A travel motor and its gearhead, 3.1 kg together, stand out sideways from a trolley's side plate; this piece carries them and keeps them on the wheel's axis. The side plate is 10 mm thick. Its bore is 33 mm wide for the outer 3 mm only; behind that sits the wheel shaft's bearing, 37 mm across, which a spigot must not touch. The gearhead's face lies 20 mm outside it and has a 40 mm spigot, 3 mm high, and four M5 threads on a 52 mm circle at 45°. A 25 mm wheel shaft turns through the middle and ends 16 mm out. On the side plate's outer face stand 10.5 mm wide screw heads, 38 mm to either side of the axis, at 15 and at 31 mm above it. Once the gearhead is on, the joint to the side plate can be reached only from the wheel's side, past a 50 mm tyre on the same axis. The peak torque is 25 N m.

Centring comes first: a 33 mm spigot on one face and a 40 mm recess on the other are turned on one axis from 6061 bar, with a 29 mm bore that clears the shaft.

The gearhead is screwed on beforehand from the back, through holes with 10 mm deep counterbores, so those heads vanish inside. The side plate's M5 screws then come from the wheel's side. They sit on a 75 mm circle, where a countersunk head clears the tyre by 37.5 - 5.6 - 25 = 6.9 mm, enough for a driver. At 25 N m each resists 25 / (4 × 0.0375) = 167 N.

That circle asks for an outside diameter of 85 mm, which would land on the lower pair of screw heads. Scallops of 14 mm round the rim let them in; there are eight, evenly spaced. The upper pair clears the rim by 1.3 mm.

CAD program (build123d, mm):

```python
"""Gearhead adapter."""

import math
from build123d import *

ADAPTER_D, ADAPTER_T, ADAPTER_SCREW_R, ADAPTER_SPIGOT, ADAPTER_SCALLOP_R = 85, 20, 37.5, 33, 42
PITCH = {3: 0.5, 4: 0.7, 5: 0.8, 6: 1, 8: 1.25, 10: 1.5, 12: 1.75, 16: 2, 20: 1}  # M20 is the fine thread of bearing nuts
CLEAR = {3: 3.4, 4: 4.5, 5: 5.5, 6: 6.6, 8: 9, 10: 11, 12: 13.5}
X = (1, 0, 0)
Y = (0, 1, 0)
Z = (0, 0, 1)
NZ = (0, 0, -1)


def polar(r, angle, about=(0, 0)):
    return about[0] + r * math.cos(math.radians(angle)), about[1] + r * math.sin(math.radians(angle))


def circle_of(r, count, start=0):
    return [polar(r, start + 360 * k / count) for k in range(count)]


def facing(point, out, x=None):
    """A place at point whose z looks along out."""
    return Location(Plane(origin=point, x_dir=x or (Y if abs(out[0]) > 0.9 else X), z_dir=out))


def on_face(out, level, points):
    """Places on the face that looks along the axis out and lies at level; points give the other two coordinates."""
    k = [abs(v) for v in out].index(1)
    return [facing((*p[:k], level, *p[k:]), out) for p in points]


def outline(corners, plane=Plane.XY, bevel=False):
    """A face through corners (u, v); a third number rounds the corner, or chamfers it."""
    points, runs = [Vector(*c[:2]) for c in corners], []
    for k, corner in enumerate(corners):
        p = points[k]
        back, ahead = (points[k - 1] - p).normalized(), (points[(k + 1) % len(points)] - p).normalized()
        size, half = corner[2] if len(corner) > 2 else 0, math.radians(back.get_angle(ahead)) / 2
        leg = size if bevel or not size else size / math.tan(half)
        crown = p + (back + ahead).normalized() * (size / math.sin(half) - size) if size and not bevel else None
        runs.append((p + back * leg, crown, p + ahead * leg))
    edges = []
    for k, (start, crown, end) in enumerate(runs):
        if (start - runs[k - 1][2]).length > 1e-6:
            edges.append(Edge.make_line(runs[k - 1][2], start))
        if (end - start).length > 1e-6:
            edges.append(Edge.make_line(start, end) if crown is None else Edge.make_three_point_arc(start, crown, end))
    return upright(Face(Wire(edges)), plane)


def upright(face, plane):
    return (face if face.normal_at().Z > 0 else -face).moved(plane.location)


def section(*corners):
    """Half the section (r, z) of a round piece; a third number chamfers the corner."""
    return outline(corners, Plane.XZ, bevel=True)


def boss(places, d, height, mode=Mode.ADD):
    with Locations(*places):
        Cylinder(d / 2, height, align=(Align.CENTER, Align.CENTER, Align.MIN), mode=mode)


def bore(places, *steps, lead=0, point=False):
    """Holes that go down from places in steps (diameter, depth), with a lead-in chamfer, and a drill's point if blind."""
    rim, depth = [(0, 0)] + [(steps[0][0] / 2 + lead, 0)] * bool(lead), lead
    for d, down in steps:
        rim += [(d / 2, -depth), (d / 2, -down)]
        depth = down
    rim.append((0, -depth - point * steps[-1][0] / 2 * math.tan(math.radians(20))))
    with Locations(*places):
        add(Solid.revolve(section(*rim), 360, Axis.Z), mode=Mode.SUBTRACT)


def tapped(places, m, depth, through=False):
    if through:
        return bore(places, (m, depth))
    bore(places, (m, depth), (round(m - PITCH[m] + 0.01, 1), depth + 3 * PITCH[m]), point=True)


ADAPTER_SCREWS = circle_of(ADAPTER_SCREW_R, 4, 45)
GEARHEAD_SCREW_R = 26

r = ADAPTER_D / 2
with BuildPart() as adapter:
    revolve(section((14.5, -2), (ADAPTER_SPIGOT / 2 - 0.01, -2, 0.4), (ADAPTER_SPIGOT / 2 - 0.01, 0), (r, 0), (r, ADAPTER_T), (20, ADAPTER_T, 0.5), (20, ADAPTER_T - 4), (14.5, ADAPTER_T - 4)), Axis.Z)
    boss(on_face(Z, 0, circle_of(ADAPTER_SCALLOP_R, 8, 22.5)), 14, ADAPTER_T, Mode.SUBTRACT)
    tapped(on_face(NZ, 0, ADAPTER_SCREWS), 5, 12)
    bore(on_face(NZ, 0, circle_of(GEARHEAD_SCREW_R, 4, 45)), (9.5, 10), (CLEAR[5], ADAPTER_T))

result = adapter.part
```
